- Upper half of a small telescopic spring strut; it guides the rod and stops it at both ends.
- Datum: the hinge pin's axis, heights measured downward.
- Pin: 4.95 mm across, with 6.7 mm of length for the sleeve.
- Rod: 6.7 mm across, its axis 12 mm behind the pin. A stop screw points rearward from it, head 4.5 mm across, reaching 5.55 mm from the rod's axis. It rests at 15.75 and must move 13 mm up and 2 mm down.
- Spring: 8 mm across, upper end at 33.
- The rod's foot rises to 44. Below 37, a track passes 6 mm outboard of the rod's axis.
- Loads: 30 N upward at the top stop; 11 N sideways at the rod's foot, 64 down.
- Dry sliding; 40 a year.

A tube 13.2 mm across and 39 mm long holds a reamed 7 mm guide, with a lug reaching forward to the pin. The guide is 25.5 mm long, over three rod diameters, which limits tilt at 0.3 mm of play and carries the side load. The lug is 6.4 mm thick and its eye is reamed to 5 mm.

A 5.1 mm slot in the rear wall lets the screw head travel: 13 + 2 + 4.5 = 19.5 mm. Above it a 5 mm bridge takes the stop load on two shear faces of 5 × 2.6 mm, so 30 N makes 1.2 MPa and leaves a reserve for harder blows.

The spring centres in a pocket 8.6 mm across and 1.5 mm deep. The top 11 mm of the bore is opened to 8 mm. PETG is filament printed solid and upside down, with the lug on the bed and the spring pocket facing up.

The model, in build123d:

```python
"""Strut sleeve. z = 0 is the top face; the lug points forward, the stop slot rearward."""

from build123d import *

STUD_CHAMFER = 0.3
STRUT_OFFSET = 12
EYE_D = 5
GUIDE_D = 7
SLEEVE_D, SLEEVE_L, SLEEVE_CHAMFER, MOUTH_D, MOUTH_DEPTH = 13.2, 39, 1.4, 8, 11
EYE_T, EYE_H, EYE_NOSE, EYE_BLEND = 6.4, 9, 5.7, 3  # the sleeve's lug
DROOP, BUMP = 2, 13  # strut travel from rest
SLOT_W, SLOT_TOP = 5.1, 5  # the bridge over the slot takes the stop screw's blow in a fall
STOP_SCREW = (2.5, 6, 4.5, 2.5)  # thread, length, head, head height
SPRING_POCKET = (8.6, 1.5)
SLOT_L = DROOP + BUMP + STOP_SCREW[2]
DOWN = (Align.CENTER, Align.CENTER, Align.MAX)

r, guide, pocket = SLEEVE_D / 2, GUIDE_D / 2, SPRING_POCKET[0] / 2
with BuildPart() as sleeve:
    Cylinder(r, SLEEVE_L, align=DOWN)
    chamfer(sleeve.edges().group_by(Axis.Z)[0], SLEEVE_CHAMFER)
    with BuildSketch() as lug:
        Circle(r)
        Rectangle(STRUT_OFFSET + EYE_NOSE, EYE_T, align=(Align.MAX, Align.CENTER))
        fillet(lug.vertices().filter_by_position(Axis.X, -r, 0), EYE_BLEND)
    extrude(amount=-EYE_H)
    with BuildSketch(Plane.XZ):
        seat = SPRING_POCKET[1] - SLEEVE_L
        Polygon((0, -SLEEVE_L), (pocket + STUD_CHAMFER, -SLEEVE_L), (pocket, STUD_CHAMFER - SLEEVE_L), (pocket, seat), (guide, seat), (guide, -MOUTH_DEPTH - 1),
                (MOUTH_D / 2, -MOUTH_DEPTH), (MOUTH_D / 2, 0), (0, 0), align=None)
    revolve(axis=Axis.Z, mode=Mode.SUBTRACT)
    with Locations(Plane((-STRUT_OFFSET, 0, -EYE_H / 2), z_dir=(0, 1, 0))):
        Hole(EYE_D / 2)
    with BuildSketch(Plane.YZ):
        with Locations((0, -SLOT_TOP - SLOT_L / 2)):
            SlotOverall(SLOT_L, SLOT_W, rotation=90)
    extrude(amount=r, mode=Mode.SUBTRACT)

result = sleeve.part
```
